A seal is needed between the rear rim of a plastic camera housing and its flat 3 mm aluminium cap, outdoors from -20 to +40 °C, with 40 needed a year. The rim is 140 × 154 mm outside with 22 mm corners and only 4 mm wide; four 3.5 mm screws pass at 62 mm to each side of the centre and 57 mm above and below it, into bosses of 11 mm, of which the upper and lower are tied to the rim by ribs 5.5 mm wide. The cap comes off for camera service and has to seal again afterwards.

The screws pass inside the rim, so a plain ring would leave the cap unsupported at each boss and let it bow as they tighten. This gasket copies the whole end face: a 4 mm band, four 11 mm pads and the two ribs. The pads hold a hard spacer round each screw, for the cap to come down on, and keep out water that gets past the screw's head.

EPDM stands sun, rain and frost. The gasket is soft closed-cell EPDM foam 3 mm thick, squeezed to 2 mm, or by a third, to take up small errors in the rim. Foam takes some set, but one that springs back only to 2.5 mm still has 0.5 mm of squeeze when the cap goes back on.

Solid EPDM 1.5 mm thick, squeezed by 20% to 1.2 mm, can leak at the corners. It needs about 1 N/mm² for this squeeze, or 540 N on the 134 mm of band between neighbouring screws. That would lift the cap's corner by at least 0.8 mm, against a squeeze of 0.3 mm. Foam needs under a tenth of the pressure, so the corners keep most of their 1 mm of squeeze.

Foam is too soft to stop the screws, so each passes through an aluminium spacer, 6 mm outside, 3.9 mm inside and 2 mm long; 2.5 mm of foam is left round it. The gasket's holes are 5.5 mm, so that the foam grips the spacers while the cap is off. The spacers are pieces of their own, four to a gasket, and aren't in the model below. The housing's designer is asked to set the cap 2 mm off the rim instead of 1.2 mm, which is 0.8 mm further out; its 16 mm screws still go 11 mm into the bosses.

Between its screws, foam this soft would sag off the 4 mm rim while the cap is fitted. It therefore has a self-adhesive back and is stuck to the cap, with the screws and their spacers in place to locate it, and lifts off with the cap. It is laser-cut from flat sheet, which follows the narrow band without a cutting die.

CAD program (build123d, mm):

```python
"""Cap gasket."""

from build123d import *

FOAM_T = 3  # soft closed-cell EPDM, squeezed to 2
SPACER_HOLE = 5.5  # grips a hard spacer 6 x 3.9, 2 long, that stops the cap
SIDES = (-1, 1)
POD = (140, 154)
POD_R = 22
POD_WALL = 4
CAP_BOSS = 11
CAP_SCREW_Y = 62
CAP_SCREW_Z = 57
CAP_SCREWS = [spot for s in SIDES for spot in ((s * CAP_SCREW_Y, 0), (0, s * CAP_SCREW_Z))]
CUT = Mode.SUBTRACT


def level(z):
    return Plane.XY.offset(z)


def pad(plane, width, height, depth, spots=((0, 0),), r=0, mode=Mode.ADD):
    with BuildSketch(plane) as sketch:
        with Locations(*spots):
            if 2 * r == height:
                SlotOverall(width, height)
            elif r:
                RectangleRounded(width, height, r)
            else:
                Rectangle(width, height)
    extrude(sketch.sketch, depth, dir=plane.z_dir, mode=mode)


def boss(plane, d, depth, spots=((0, 0),), mode=Mode.ADD):
    with BuildSketch(plane) as sketch:
        with Locations(*spots):
            Circle(d / 2)
    extrude(sketch.sketch, depth, dir=plane.z_dir, mode=mode)


def holes(plane, d, depth, spots=((0, 0),)):
    """Holes that go in against the way that the plane faces."""
    boss(plane, d, -depth, spots, CUT)


def pod_wall(plane, depth):
    pad(plane, *POD, depth, r=POD_R)
    pad(plane, POD[0] - 2 * POD_WALL, POD[1] - 2 * POD_WALL, depth, r=POD_R - POD_WALL, mode=CUT)


def cap_bosses(plane, depth):
    """The upper and the lower one stand off the wall on webs."""
    wall = POD[1] / 2 - POD_WALL
    boss(plane, CAP_BOSS, depth, CAP_SCREWS)
    pad(plane, CAP_BOSS / 2, wall - CAP_SCREW_Z, depth, [(0, s * (CAP_SCREW_Z + wall) / 2) for s in SIDES])


with BuildPart() as gasket:
    pod_wall(level(0), FOAM_T)
    cap_bosses(level(0), FOAM_T)
    holes(level(FOAM_T), SPACER_HOLE, FOAM_T, CAP_SCREWS)

result = gasket.part
```
